A service opening in the side of a plastic robot body needs a cover that shows no fasteners. Heights run from the body's waist line, lengths from its middle.

- Above the waist the side is upright and begins to curve away at about 165 mm; below it leans in by 6°. It is flat to ±474 mm.
- The opening spans ±400 mm, from 22 to 138 mm up, with a foam seal round it that takes 150 N to close.
- Eight pot magnets lie flush in the body, 28 N each: at 0 and ±215 mm, 34 and 152 mm up, and at ±430 mm, 130 up.
- Two locking points, 13 mm holes in the body, lie at ±450 mm, 65 mm below the waist. Each takes an M5 stud from the cover, held by a wing nut on a 20 mm washer inside the body. The wheel openings' edges run from ±394 mm at 21 below to ±428 at 122 below.
- Four M18 distance probes mount in the cover, at ±333.5 and ±378.5 mm, 38 up.

Outdoors; hands touch its edges. 240 a year.

Magnets need steel, so the cover is 1 mm DC01 sheet, powder coated. Eight magnets hold 224 N against the seal's 150, if each pulls its 28 N on this sheet. Pot magnets are rated on thick bare steel, and pull less through a coat and on 1 mm; below 19 N each the seal wins. So the magnet must be chosen by its pull on a coated sample of the sheet. Thin sheet also follows the body, which a stiff plate wouldn't.

The main panel is 940 mm long and runs from 12 to 164 mm above the waist. That covers the opening with 10 mm to spare below and 26 above, and takes in all the magnets. At each end a leg goes down to 122 mm below the waist and covers the locking point. Its inner edge slants from 402 to 450 mm, so it stays clear of the wheel opening. The bare sheet would have nothing to put through the 13 mm hole there, and couldn't be locked. So an M5 x 20 stud is welded on the back of each leg, at ±450 mm and 65 mm down from the crease, before coating, and its thread is masked.

One 6° crease along the waist lets the legs lie flat on the leaning side. Laser and brake shape the sheet without a press tool.

Four 18.5 mm holes take the probes. The cut edges are broken by 0.25 mm on both faces, for hands and so that the coating holds there.

The part in CadQuery (millimetres):

```python
"""Side cover."""

import math
import cadquery as cq

EDGE_BREAK = 0.25  # on the cut edges of sheets that a hand meets and that are too large for the tumbler
WAIST_Z = 300
TUCK = 6
COVER_T, COVER_X, COVER_TOP, COVER_LOW, COVER_TIP = 1, 470, 464, 312, 178
COVER_KNEE_X, COVER_TIP_X, COVER_R, COVER_KNEE_R, COVER_TIP_R = 402, 450, 42, 28, 8
PROBE_GAP = 45
PROBE_X = 356
PROBE_Z = 338
PROBE_HOLE = 18.5
COVER_STUDS, STUD_D, STUD_L = [(-450, -65), (450, -65)], 5, 20  # on the legs' backs, from the crease


def strip(t, radius, up, down):
    """The section of the bent sheet, with an inside radius at the bend."""
    tuck = math.radians(TUCK)
    bend_y, bend_z = -radius, (radius + t / 2) * math.tan(tuck / 2)

    def spot(r, angle, along=0):
        """A point on the bend, or further down the leg."""
        return (
            bend_y + r * math.cos(angle) - along * math.sin(angle),
            bend_z - r * math.sin(angle) - along * math.cos(angle),
        )

    return (
        cq.Workplane("YZ")
        .moveTo(t, up)
        .lineTo(*spot(radius + t, 0))
        .threePointArc(spot(radius + t, tuck / 2), spot(radius + t, tuck))
        .lineTo(*spot(radius + t, tuck, down))
        .lineTo(*spot(radius, tuck, down))
        .lineTo(*spot(radius, tuck))
        .threePointArc(spot(radius, tuck / 2), spot(radius, 0))
        .lineTo(0, up)
        .close()
    )


COVER_PROBES = [(side * PROBE_X + x * PROBE_GAP / 2, PROBE_Z) for side in (-1, 1) for x in (-1, 1)]
LEG_BACK = cq.Plane((0, 0, 0), (1, 0, 0), (0, -math.cos(math.radians(TUCK)), math.sin(math.radians(TUCK))))  # z points into the body


def make_side_cover():
    """Steel service cover; y points out of the body, z = 0 at the waist."""
    top, low, tip = (z - WAIST_Z for z in (COVER_TOP, COVER_LOW, COVER_TIP))
    half = [(COVER_KNEE_X, low), (COVER_TIP_X, tip), (COVER_X, tip), (COVER_X, top)]
    outline = (
        cq.Workplane("XZ")
        .polyline(half + [(-x, z) for x, z in reversed(half)])
        .close()
        .extrude(30, both=True)
    )
    outline = outline.edges("|Y").edges(">>Z[1]").fillet(COVER_KNEE_R)
    outline = outline.edges("|Y").edges("<Z").fillet(COVER_TIP_R)
    outline = outline.edges("|Y").edges(">Z").fillet(COVER_R)

    probes = (
        cq.Workplane("XZ")
        .pushPoints([(x, z - WAIST_Z) for x, z in COVER_PROBES])
        .circle(PROBE_HOLE / 2)
        .extrude(2 * COVER_T, both=True)
    )
    cover = (
        strip(COVER_T, COVER_T, top + 10, 150)
        .extrude(COVER_X + 1, both=True)
        .intersect(outline)
        .cut(probes)
    )

    # the cut edges on both faces of the sheet, without the bend lines
    cover = (
        cover.edges("not |Y")
        .filter(lambda e: not (e.geomType() == "LINE" and abs(e.Center().z) < 1))
        .chamfer(EDGE_BREAK)
    )

    # M5 weld studs, drawn from the middle of the sheet so that they join it
    studs = (
        cq.Workplane(LEG_BACK)
        .workplane(offset=-COVER_T / 2)
        .pushPoints(COVER_STUDS)
        .circle(STUD_D / 2)
        .extrude(STUD_L + COVER_T / 2)
    )
    return cover.union(studs)


result = make_side_cover()
```
